At the foot of a sideboard's left end, a board closes the space down to the floor and takes kicks and brooms. It carries no weight. The cabinet stands on 2 mm glides, and the board should clear the floor by as much.

Heights are from the floor, lengths from the middle of the cabinet's 382 mm depth. The board lies against a flat end: a post at front and rear, and between them a rail from 70 to 127 mm up. The rail is 27 mm thick and drilled for 4 × 40 mm screws from inside, at ±115 mm along and 83 mm up. At the front corner it meets the front plinth, which has the same section, and no end grain may show there. The rear end is against the wall.

An open door sweeps past the front corner with its lower edge 129 mm up. Mouldings come from a timber mill in lengths. Make 200 a year.

No screw head should show on the end of the cabinet, so the board is held from inside, by glue and two screws. That sets its thickness. The screws reach 13 mm past the rail, and their pilots end about 15.3 mm deep, so an 18 mm board keeps 2.7 mm of wood over them.

It is mahogany, run to a constant profile by the mill. The board reaches from 2 to 101 mm above the floor. It laps 31 mm over the rail for glue, and stays 28 mm below the passing door. At the top a 6 mm wide lip stands 3 mm above an 8 mm rounded edge. The lower outer edge is eased by 1 mm.

The front end is mitred at 45 degrees to meet the front plinth. The rear end is cut square, since the wall hides it. The board is 382 mm long inside and 400 mm outside.

The part in CadQuery (millimetres):

```python
"""Left plinth."""

import cadquery as cq

CASE_SCREW = 4  # wood screw diameter
PILOT = {CASE_SCREW: 2.8}
CASE_PILOT = 14.5
DRILL_POINT = 0.3  # in diameters
EASE = 1
DEPTH = 382
OVERHANG = 18
PLINTH_SCREW_Z = 83
CROSS_SCREWS = (-115, 115)  # from the middle of the depth
PLINTH_H, PLINTH_R, PLINTH_STEP, PLINTH_LIP = 101, 8, 3, 6
GLIDE_H = 2


def drill(d, depth):
    """A blind hole along +Y that ends in the drill's point."""
    return (
        cq.Workplane("XY")
        .polyline([(0, 0), (d / 2, 0), (d / 2, depth), (0, depth + DRILL_POINT * d)])
        .close()
        .revolve(360, (0, 0), (0, 1))
    )


length = DEPTH
screws = CROSS_SCREWS
mitre_end = -length / 2 - OVERHANG

plinth = (
    cq.Workplane("YZ", origin=(mitre_end, 0, 0))
    .moveTo(0, GLIDE_H)
    .lineTo(OVERHANG - EASE, GLIDE_H)
    .tangentArcPoint((EASE, EASE))
    .lineTo(OVERHANG, PLINTH_H - PLINTH_STEP - PLINTH_R)
    .tangentArcPoint((-PLINTH_R, PLINTH_R))
    .lineTo(PLINTH_LIP, PLINTH_H - PLINTH_STEP)
    .lineTo(PLINTH_LIP, PLINTH_H)
    .lineTo(0, PLINTH_H)
    .close()
    .extrude(length + OVERHANG)
)

mitre = (
    cq.Workplane("XY")
    .polyline([(mitre_end, 0), (-length / 2, 0), (mitre_end, OVERHANG)])
    .close()
    .extrude(PLINTH_H)
)
plinth = plinth.cut(mitre)

pilot = drill(PILOT[CASE_SCREW], CASE_PILOT)
for x in screws:
    plinth = plinth.cut(pilot.translate((x, 0, PLINTH_SCREW_Z)))

result = plinth
```
